A gear motor drives each track of a small rover through two toothed discs. Design what joins the inner disc to the motor shaft.

Distances run outward from the motor's mounting face. Its boss, 12 mm across, reaches 6.5. The shaft is 6 mm in diameter, ends at 22 and has a flat over its last 12 mm, leaving 5.4 mm across. The disc is 2 mm thick with its inner face at 21. It has a 9.2 mm centre hole and four 2.7 mm holes: one opposite pair on a 15.5 mm circle, the other, at right angles, on 16.5. Threaded M2.5 spacers stand behind those holes; their screws come from the motor's side, with heads 5 mm across.

Torque peaks at 0.39 N m, and the track pulls 18 N at 32 mm. The disc must line up with the track without measuring, and come off with hand tools. Quantity: 1,000 a year.

I want the shaft itself to set the disc's position, so the bore is blind: 6.02 mm across and 13 mm deep. The hub starts 9 mm from the motor's face, 2.5 mm clear of the boss, and its bore ends at 22. Pushed home on the shaft's end, it holds its flange face at 21, where the disc belongs.

The flange is 22 mm across and 6 mm thick, with a 9 mm pilot, 2.5 mm long, that centres the disc. The four screw holes follow the disc's two circles, so the disc goes on in only two positions, half a turn apart. Behind the flange the boss is 10 mm across, which leaves 0.25 mm beside the nearest screw heads.

An M3 set screw on the shaft's flat holds the hub. I put it in the flange, between two screw holes, where it has 8 mm of thread. The hub is turned from stainless 303, which cuts freely and needs no plating outdoors.

The model, in build123d:

```python
"""Sprocket hub. The flange's outer face lies on z = 0; the bore fits a 6 mm motor shaft, whose end meets its floor when the teeth are in line with the track."""

import math
from build123d import *

CLEAR = {2: 2.4, 2.5: 2.7, 3: 3.4, 4: 4.5}  # clearance holes
SHEET = 2
LEAD_IN = 0.3
TRACK_Y = 115
SPROCKET_SPACER_L = 18
WINDOW_Y = (SPROCKET_SPACER_L + SHEET) / 2  # from the middle of the track
SPROCKET_PCDS = (15.5, 16.5)  # one for each pair of screws, so that the discs only go on with their teeth in line
HUB_D, HUB_L, HUB_FLANGE_D, HUB_FLANGE_T = 10, 6, 22, 6
HUB_PILOT_D = 9
HUB_PILOT_L = 2.5
HUB_BORE = 6.02
HUB_SET_ANGLE = 45
PLATE_OUT = 80
PLATE_IN = PLATE_OUT - SHEET
JOGGLE = 5
MOTOR_Y = PLATE_IN + JOGGLE
SHAFT_L = 22
UP = (Align.CENTER, Align.CENTER, Align.MIN)


def polar(r, degrees, about=(0, 0)):
    return about[0] + r * math.cos(math.radians(degrees)), about[1] + r * math.sin(math.radians(degrees))


def turned(*points):
    """The half section through (r, z) points, to be revolved about Z."""
    with BuildSketch(Plane.XZ) as section:
        with BuildLine():
            Polyline(*points, close=True)
        make_face()
    return section.sketch


SPROCKET_HOLES = [polar(SPROCKET_PCDS[k % 2] / 2, 90 * k) for k in range(4)]
HUB = ((HUB_D / 2 - LEAD_IN, -HUB_FLANGE_T - HUB_L), (HUB_D / 2, LEAD_IN - HUB_FLANGE_T - HUB_L), (HUB_D / 2, -HUB_FLANGE_T), (HUB_FLANGE_D / 2, -HUB_FLANGE_T), (HUB_FLANGE_D / 2, 0),
       (HUB_PILOT_D / 2, 0), (HUB_PILOT_D / 2, HUB_PILOT_L - LEAD_IN), (HUB_PILOT_D / 2 - LEAD_IN, HUB_PILOT_L))
SPROCKET_IN = TRACK_Y - WINDOW_Y - SHEET / 2
HUB_BORE_L = MOTOR_Y + SHAFT_L - (SPROCKET_IN - HUB_FLANGE_T - HUB_L)
HUB_SET_Z = -HUB_FLANGE_T / 2
HUB_SET = Rot(0, 0, HUB_SET_ANGLE) * Pos(0, 0, HUB_SET_Z) * Rot(0, 90, 0)

with BuildPart() as hub:
    revolve(turned((0, HUB[0][1]), *HUB, (0, HUB_PILOT_L)), Axis.Z)
    with Locations(Location((0, 0, HUB[0][1]), (180, 0, 0))):
        CounterSinkHole(HUB_BORE / 2, HUB_BORE / 2 + LEAD_IN, HUB_BORE_L, 90)
    with Locations(*SPROCKET_HOLES):
        Hole(CLEAR[2.5] / 2)
    with Locations(HUB_SET):  # tapped M3
        Cylinder(3 / 2, HUB_FLANGE_D, align=UP, mode=Mode.SUBTRACT)

result = hub.part
```
